Between a robot's reducer and its aluminium forearm we need a piece that gives the forearm's front bearing a seat and the lip seal a track that won't wear.

Datum is the reducer's output face, with distances forward. The output is 70 mm across, with a 30 mm recess 3 deep, eight M4 threads on a 42 mm circle from 22.5°, and a 4 mm pin hole on the same circle at 0°. The forearm has a spigot 64 mm across and 22 long; its flange face stands at 26. Its screws and its 4 mm pin pass through your piece into the output. The bearing, 70 × 90 × 10, lies from 3 to 13, the 75 mm seal from 15 to 23. A 19 mm cable tube runs through the centre.

It passes 56 N m at peak, and 5 kN radially at the bearing. 300 a year.

The forearm's own aluminium would be scored by the seal and dented by the bearing. A steel cup over its spigot takes both. In 16MnCr5, case-hardened and then ground, the track stays smooth in dusty grease.

The floor is 4 mm thick, the space left between the output and the spigot's end. The forearm's screws clamp it there, so it needs none of its own. At 21 mm radius 56 N m is 2.7 kN, shared by friction under eight screws.

Outside, a 70.02 mm journal presses into the bearing, and the step to the 75 mm track is the bearing's shoulder. The journal's wall is only 3 mm, but the spigot backs it from inside. The cup is 25.5 mm long, 0.5 short of the forearm's flange, so the spigot always seats on the floor first.

A low 30 mm pilot centres the cup in the output. The pin's hole is 4.1 mm, so that the pin slides through.

The model, in CadQuery:

```python
"""Nose hub. A hardened cup that the forearm's screws clamp on the reducer's output, with an m5 journal for the front bearing and a ground track for the seal; z = 0 on the output."""

import cadquery as cq

CLEAR = {3: 3.4, 4: 4.5, 5: 5.5, 6: 6.6, 8: 9, 10: 11, 12: 13.5}
LEAD = 0.8
PLAY = 0.04
RUN = 0.1
TIGHT = 0.02
PIN = 4
WAVE20 = dict(face=34, pilot=30, bore=21, bolts=42, dowel=[(21, 0)])
B6814 = (70, 90, 10)
NOSE_SEAL = (75, 90, 8)
J4_X = 108
NOSE_BEARING = 145
HUB_X, HUB_T, HUB_BORE, HUB_CORNER, HUB_PILOT = J4_X + WAVE20["face"], 4, 64, 0.6, 2.5  # the steel cup between the reducer's output and the forearm
NECK_FLANGE = (108, 168, 175)
HUB_SHOULDER, HUB_LONG = NOSE_BEARING + B6814[2] - HUB_X, NECK_FLANGE[1] - 0.5 - HUB_X


def spin(*profile):
    """Revolves (diameter, z) corners about z."""
    return cq.Workplane("XZ").polyline([(d / 2, z) for d, z in profile]).close().revolve(360, (0, 0), (0, 1))


journal, track, pilot, hole = B6814[0] + TIGHT, NOSE_SEAL[0], WAVE20["pilot"] - PLAY, WAVE20["bore"]
shoulder, long = HUB_SHOULDER, HUB_LONG
floor = cq.Workplane("XY", origin=(0, 0, HUB_T))

result = (
    spin((hole, -HUB_PILOT), (pilot - 1, -HUB_PILOT), (pilot, 0.5 - HUB_PILOT), (pilot, 0), (journal - 2 * LEAD, 0), (journal, LEAD), (journal, shoulder),
         (track, shoulder), (track, long - 2), (track - 2, long), (HUB_BORE + 2 * LEAD, long), (HUB_BORE, long - LEAD),
         (HUB_BORE, HUB_T + HUB_CORNER), (HUB_BORE - 2 * HUB_CORNER, HUB_T), (hole, HUB_T))
    .copyWorkplane(floor)
    .polarArray(WAVE20["bolts"] / 2, 22.5, 360, 8)
    .hole(CLEAR[4], HUB_T)
    .copyWorkplane(floor)
    .pushPoints(WAVE20["dowel"])
    .hole(PIN + RUN, HUB_T)
)
```
